- Closes the underside of a drone's low arm, supports its rotor drive and stands on the ground. One shape serves left and right: 400,000 a year.
- Datum: rotor axis, x outward along the arm, z up from the arm's rim.
- Arm rim: 10.8 mm wide beam, round pod of 9 mm radius and a rounded nose to x 12.2, with 0.9 mm walls. Pilots for 1.4 mm screws at (-9.8, ±6.4), in ears 3.1 mm across, (-45, 0) and (10.1, 0).
- The arm folds on a hinge at x -74.3, over a shelf 1.2 mm below the rim. The cover ends at x -66, clear of the hinge.
- Lower bush: 3.0 mm body from z 0 to 2.0, flange above it. The shaft ends at z 0.1.
- Motor: 7 mm across, x -9 to -29, axis at z 3.8. The arm's cradles hold it from above at x -9.6 and -27, and reach down to z 3.0. A rubber pad, 4.0 x 4.6 x 1.0 mm, must press it upward at x -12.2, squeezed by a fifth.
- Pinion on the motor's shaft, tip radius 1.96 mm, ends at x -5.5; it mustn't creep off. The shaft, 1.0 mm across, runs on to x -5.0.
- Ground lies 7.0 mm below the rim. Hard landings; the aircraft weighs up to 130 g.
- Motor needs cooling air.

Hard landings decide the material: PP bends where a stiffer plastic would crack. The plate is 0.9 mm thick and symmetrical about the arm's middle, so one mould serves both sides.

A hollow leg with walls of 0.8 to 0.9 mm stands 6 mm outboard of the rotor and reaches the ground 7.0 mm down. Solid, it would sink and cool slowly.

The bush sits in a boss 4.8 mm across, closed underneath. The pad's pocket has its floor at z -0.5. The motor's underside is at z 0.3, so 0.8 mm is left for the 1.0 mm pad. The pocket needs a blister below the plate. A saddle rib supports the motor at x -27.

A small post at x -4.4 stands about 0.4 mm from the pinion's end and keeps it in mesh if it works loose. Low lips inside the arm's walls locate the cover. Of its eight slots, the four between x -15 and -26 let air past the motor. The other four open into the beam behind the saddle, which closes off the motor's space together with the arm's cradle, so they cool no more than the motor's rear end.

The part in CadQuery (millimetres):

```python
"""Rear arm cover."""

import math
import cadquery as cq

WALL = 0.9
DRAFT, RIB_DRAFT, SHUT_OFF = 1.0, 0.6, 3.0  # degrees; the last on the sides of the pad's pocket and its blister
CLEAR_D = 1.7
FOOT_DROP = 2.5  # the feet reach this far under the zero of the aircraft's body, from which each arm's z counts
REAR = dict(y=-25.5, way=-1, heading=34.5, length=74.3, offset=3.5, z=4.5, fold=118, stop=7.5)
ARM_W = 10.8
ARM_FLARE = (11.5, 4.0, 7.9)
POD_R = 9.0
CRESCENT = [(12.2, 4.4), (10.4, 8.8)]  # two tiers for a blade guard: reach, height
NOSE_SCREW_U = 10.1
EAR_U = 9.8
EAR_V = 6.4
EAR_D = 3.1
ARM_VENTS, ARM_VENT_V, ARM_VENT_W = ((12.4, 3.3), (17.5, 4.3), (23.4, 4.3)), 2.1, 1.6  # from the rotor axis, length
COVER_T, COVER_L, COVER_SCREW_U = 0.9, 66.0, 45.0
COVER_VENTS = [*ARM_VENTS[1:], (35.5, 12), (55.5, 16)]
COVER_SCREWS = [(-EAR_U, EAR_V), (-EAR_U, -EAR_V), (-COVER_SCREW_U, 0), (NOSE_SCREW_U, 0)]
LEG_U, LEG_FOOT = 6.0, (3.8, 4.8)
LEG_WALL = 0.8
MOTOR_D = 7.0
MOTOR_L = 20.0
MOTOR_U, MOTOR_Z, CRADLE_U = 9.0, 3.8, (9.6, 27.0)
PAD, PAD_U, PAD_Z = (4.0, 4.6, 1.0), 12.2, -0.5  # rubber, squeezed by a fifth: it presses the motor into its cradles
KNURL_PRESS = 0.02
PINION_STOP = (4.4, 3.0)  # reach and height of a post that keeps the pinion in mesh if it should come loose
BUSH_D = 3.0
BUSH_L = 2.0
BUSH_Z = (2.0, 9.5)


def tan(angle):
    return math.tan(math.radians(angle))


def prism(x, y, length, width, z0, z1, draft):
    """A rectangle raised from z0 to z1, narrowing by the draft (widening if that is negative)."""
    by = 2 * abs(z1 - z0) * tan(draft)
    return (
        cq.Workplane("XY", origin=(x, y, z0))
        .rect(length, width)
        .workplane(offset=z1 - z0)
        .rect(length - by, width - by)
        .loft(ruled=True)
    )


def post(x, y, d, z0, z1, draft):
    """A round boss or core pin of diameter d at z0, which narrows toward z1."""
    height = abs(z1 - z0)
    return cq.Solid.makeCone(
        d / 2, d / 2 - height * tan(draft), height,
        cq.Vector(x, y, z0), cq.Vector(0, 0, math.copysign(1, z1 - z0)),
    )


def leg(arm, wall=0.0):
    """A tapered leg under the pod's nose, or the core in it."""

    def section(u, size, r, z):
        return (
            cq.Sketch()
            .rect(size[0] - 2 * wall, size[1] - 2 * wall)
            .vertices()
            .fillet(r - wall)
            .moved(cq.Location(cq.Vector(u, 0, z)))
        )

    top = (LEG_FOOT[0] + 1.2, LEG_FOOT[1] + 1.6)
    return (
        cq.Workplane("XY")
        .placeSketch(
            section(LEG_U, top, 2.3, wall * 0.7 - COVER_T / 2),
            section(LEG_U + 0.2, LEG_FOOT, 1.6, wall * 1.3 - arm["z"] - FOOT_DROP),
        )
        .loft(ruled=True)
    )


def pad_pocket(wall=0.0):
    """The seat of the motor's pad; with a wall, the blister under it."""
    length, width, _ = PAD
    margin = 2 * (0.1 + wall) * math.hypot(1, tan(SHUT_OFF))
    return prism(-PAD_U, 0, length + margin, width + margin, PAD_Z - wall, 0.1 - wall / 2, -SHUT_OFF)


arm = REAR

half, (start, end, flare) = ARM_W / 2 - 0.1, ARM_FLARE
cover = (
    cq.Workplane("XY")
    .polyline([(-COVER_L, -half), (-start, -half), (-end, -flare), (-end, flare), (-start, half), (-COVER_L, half)])
    .close()
    .extrude(-COVER_T)
    .edges("|Z").edges(">>X[1]").fillet(22)
    .edges("|Z").edges("<X").fillet(1.5)
)
reach = CRESCENT[0][0]
nose = (
    cq.Workplane("XY")
    .polyline([(-1, -8.6), (reach, -7.9), (reach, 7.9), (-1, 8.6)])
    .close()
    .extrude(-COVER_T)
    .edges("|Z").edges(">X").fillet(7.9)
)
ears = cq.Workplane("XY").pushPoints([(-EAR_U, EAR_V), (-EAR_U, -EAR_V)]).circle(EAR_D / 2).extrude(-COVER_T)
cover = cover.union(nose).union(cq.Workplane("XY").circle(POD_R).extrude(-COVER_T)).union(ears)
cover = cover.cut(cq.Workplane("XY").pushPoints(COVER_SCREWS).circle(CLEAR_D / 2).extrude(-COVER_T))
for u, length in COVER_VENTS:
    cover = cover.cut(
        cq.Workplane("XY")
        .pushPoints([(-u, ARM_VENT_V), (-u, -ARM_VENT_V)])
        .rect(length, ARM_VENT_W)
        .extrude(-COVER_T)
        .edges("|Z")
        .fillet(0.55)
    )

cover = cover.union(leg(arm)).cut(leg(arm, LEG_WALL))

inner = ARM_W / 2 - WALL - 0.15
motor = cq.Workplane("YZ", origin=(-MOTOR_U, 0, MOTOR_Z)).circle(MOTOR_D / 2).extrude(-MOTOR_L)
cover = cover.union(prism(-CRADLE_U[1], 0, WALL, 2 * inner, MOTOR_Z - 0.9, -0.4, -RIB_DRAFT)).cut(motor)
cover = cover.union(pad_pocket(LEG_WALL)).cut(pad_pocket())

rib_start, rib_end = -COVER_L + 10, -COVER_SCREW_U + 9
for side in (1, -1):
    cover = cover.union(
        prism((rib_start + rib_end) / 2, side * (inner - LEG_WALL / 2), rib_end - rib_start, LEG_WALL, 1.0, -0.4, -RIB_DRAFT)
    )

# pilot inside the pod's wall
pilot = (
    cq.Workplane("XY")
    .circle(POD_R - WALL - 0.1)
    .circle(POD_R - 2 * WALL - 0.1)
    .extrude(1.0)
    .intersect(cq.Workplane("XY", origin=(-1, 0, 0)).rect(6, 20).extrude(1.0))
)
cover = cover.union(pilot)

cover = cover.union(post(0, 0, BUSH_D + 2 * WALL, BUSH_Z[0], -0.4, -DRAFT))
cover = cover.union(post(-PINION_STOP[0], 0, 1.4, PINION_STOP[1], -0.4, -DRAFT))
bore = (
    cq.Workplane("XY", origin=(0, 0, BUSH_Z[0] + 1))
    .circle((BUSH_D - KNURL_PRESS) / 2)
    .extrude(-(BUSH_L + 1.05))
)
cover = cover.cut(bore).cut(post(0, 0, BUSH_D + 0.5, BUSH_Z[0] + 0.05, BUSH_Z[0] - 0.3, 45))

result = cover
```
